- Output flange of a small robot's last axis. Hirers bolt their own grippers to it, and change them often.
- Datum: the reducer's output face; z forward, angles seen from the front. Tool face at z = 10.
- Tool side to ISO 9409-1-31.5-4-M5: 40 mm h8 outside, 20 mm H7 recess, four M5 on a 31.5 mm circle at 45°, a 5 mm H7 pin hole on the same circle at 90°.
- Reducer side: a 24 mm hub that stands 3 mm out of its fixed housing, with four M3 threads on a 13 mm circle at 45°. A 6.5 mm hole in its middle leads into the reducer, and the flange has to close it.
- A fixed lip seal runs on the 40 mm diameter at z = −0.9, at up to 100 rpm.
- Peak loads: 8.3 N m about the axis, 16 N m bending.
- Oil mist and wiping; no paint. 600 a year.

Threads that strangers use every week, and a seal lip that rubs on the rim, both speak against aluminium. I turn the flange from stainless 17-4PH, bought aged to at least 35 HRC, which needs no coating that a gripper could scrape off. Stainless 303 cuts better, but for the lip it is too soft: it has about 200 HB, under 20 HRC, and even at the rim's 0.2 m/s a lip wants 30 HRC, or it wears a groove. The rim is plunge-ground over its whole width, to 40 mm h8 and Ra 0.2 to 0.8 µm, since the fine spiral that turning leaves can pump oil past a lip. The aged steel needs no heat treatment after machining that could move the fits, but it cuts more slowly and wants taps for hard steel.

The seal runs behind the output face, so a skirt reaches back to z = −2. It gives the lip its running surface and, with a 24 mm bore, centres the flange on the reducer's hub. It stays 1 mm off the fixed housing.

The tool recess is 3 mm deep. Four M3 heads sink another 3.2 mm below its floor, so nothing stands in the way of a gripper's spigot. At 8.3 N m each must hold 8.3 / (4 × 0.0065) = 320 N by friction, which asks for about 2.1 kN of clamping at a coefficient of 0.15. Under 16 N m of bending the most loaded screw sees 2 × 16 / (4 × 0.0065) = 1230 N, which that clamping outweighs.

CAD program (CadQuery, mm):

```python
"""Tool flange, of stainless 17-4PH aged to at least 35 HRC; its rim is plunge-ground for the seal's lip."""

import math
import cadquery as cq

LEAD_IN = 0.5
OUTPUT, OUTPUT_PCD, OUTPUT_COUNT, OUTPUT_SCREW = 24, 13, 4, 3
OUTPUT_RECESS = 2
PITCH = {3: 0.5, 4: 0.7, 5: 0.8, 6: 1, 8: 1}  # M8 is a fine thread
CLEARANCE = {3: 3.4, 4: 4.5, 5: 5.5, 6: 6.6}
TOOL, TOOL_PCD, TOOL_SCREW, TOOL_PIN, TOOL_RECESS, TOOL_RECESS_DEPTH = 40, 31.5, 5, 5, 20, 3  # ISO 9409-1-31.5-4-M5
TOOL_THICK = 10


def ring(pcd, count, start=0):
    return [polar(pcd / 2, start + 360 * k / count) for k in range(count)]


def polar(radius, angle):
    return (radius * math.cos(math.radians(angle)), radius * math.sin(math.radians(angle)))


def revolved(*profile):
    """A solid of revolution about z through points (diameter, z)."""
    return cq.Workplane("XZ").polyline([(d / 2, z) for d, z in profile]).close().revolve(360, (0, 0, 0), (0, 1, 0))


def drill_point(d):
    return d / 2 * math.tan(math.radians(20))


def reamed(d, depth):
    drill = round(d - 0.2, 1)
    below = [(drill, -depth), (drill, -depth - 1), (0, -depth - 1 - drill_point(drill))]
    return revolved((0, 0.2), (d, 0.2), (d, -depth), *below)


def tapped(m, depth):
    core, deeper = m - PITCH[m], depth + 2 * PITCH[m]
    below = [(core, -depth), (core, -deeper), (0, -deeper - drill_point(core))]
    return revolved((0, 0.2), (m, 0.2), (m, -depth), *below)


FIT = 0.02  # a pilot's clearance
COUNTERBORE, COUNTERBORE_DEPTH = 6, 3.2  # for M3
TOOL_FLOOR = TOOL_THICK - TOOL_RECESS_DEPTH
TOOL_PROFILE = [(OUTPUT + 1, -OUTPUT_RECESS), (TOOL - 1, -OUTPUT_RECESS), (TOOL - FIT, LEAD_IN - OUTPUT_RECESS), (TOOL - FIT, TOOL_THICK - LEAD_IN), (TOOL - 1, TOOL_THICK),
                (TOOL_RECESS + 1, TOOL_THICK), (TOOL_RECESS, TOOL_THICK - LEAD_IN), (TOOL_RECESS, TOOL_FLOOR), (0, TOOL_FLOOR), (0, 0),
                (OUTPUT, 0), (OUTPUT, LEAD_IN - OUTPUT_RECESS)]

# output screws
part = (
    revolved(*TOOL_PROFILE)
    .copyWorkplane(cq.Workplane("XY", origin=(0, 0, TOOL_FLOOR)))
    .pushPoints(ring(OUTPUT_PCD, OUTPUT_COUNT, 180 / OUTPUT_COUNT))
    .cboreHole(CLEARANCE[OUTPUT_SCREW], COUNTERBORE, COUNTERBORE_DEPTH)
)

# tool screws
tool_screw = tapped(TOOL_SCREW, 7.5)
for x, y in ring(TOOL_PCD, 4, 45):
    part = part.cut(tool_screw.translate((x, y, TOOL_THICK)))

# tool pin
part = part.cut(reamed(TOOL_PIN, 6).translate((*polar(TOOL_PCD / 2, 90), TOOL_THICK)))

result = part
```
